- Keeps a motor's front ball bearing in its bracket when the shaft is pushed rearward with 98 N.
- Datum: rear face of the bearing, z = 0, positive to the rear.
- Bearing: 52 outside; the rear face of its outer ring runs in to 44.4. The inner ring and a 32 mm shaft collar turn inside that and must not be touched.
- The bracket's boss ends 0.3 mm short of the bearing's face.
- Two M5 screws come through the bracket from the front, 67 apart on a diameter. Their tips end at z = 5. There is no access from behind once the motor is closed.
- Winding heads begin at z = 7.3, outside 78.2 diameter.
- 100 °C, clean and dry. 6,000 a year.

Since nobody can hold a nut behind it, the plate has to be the nut. That sets its thickness: 5 mm of steel gives an M5 screw one diameter of thread, and the screw tips end flush with the rear face.

A flat ring is enough. The 45 mm hole overlaps the outer ring by 3.5 mm all round and stays well clear of the 32 mm collar. The outside is 78, which leaves 3 mm of metal beyond each threaded hole. The rear face stays 2.3 mm short of the winding heads.

The bearing stands 0.3 mm proud of the boss, so the plate presses on the ring first and holds it without play. Mild steel S235 carries 98 N easily. The screws load it far more: they pull about 8 mm outside the edge where the plate rests on the bearing, and bend the two sides of the ring, each 16.5 x 5 mm. These reach 235 MPa, where S235 yields, at about 4 kN a screw. The usual 5.5 N m for an M5 screw gives about 5.5 kN and would leave the plate bent. So the screws are tightened to 2.5 N m only, with thread locker: about 2.5 kN each and 145 MPa, still far more than the 98 N they must hold. The ring is pierced and blanked in one compound die. Its two screw holes are narrower than the plate is thick, so they are drilled and tapped before it is zinc-plated.

CAD program (CadQuery, mm):

```python
"""Bearing retainer."""

import cadquery as cq

RETAINER_SPAN = 67
RETAINER_OD = 78
RETAINER_ID = 45
RETAINER_THICKNESS = 5


retainer = (
    cq.Workplane("XY")
    .circle(RETAINER_OD / 2)
    .circle(RETAINER_ID / 2)
    .pushPoints([(RETAINER_SPAN / 2, 0), (-RETAINER_SPAN / 2, 0)])
    .circle(5 / 2)
    .extrude(RETAINER_THICKNESS)
)

result = retainer
```
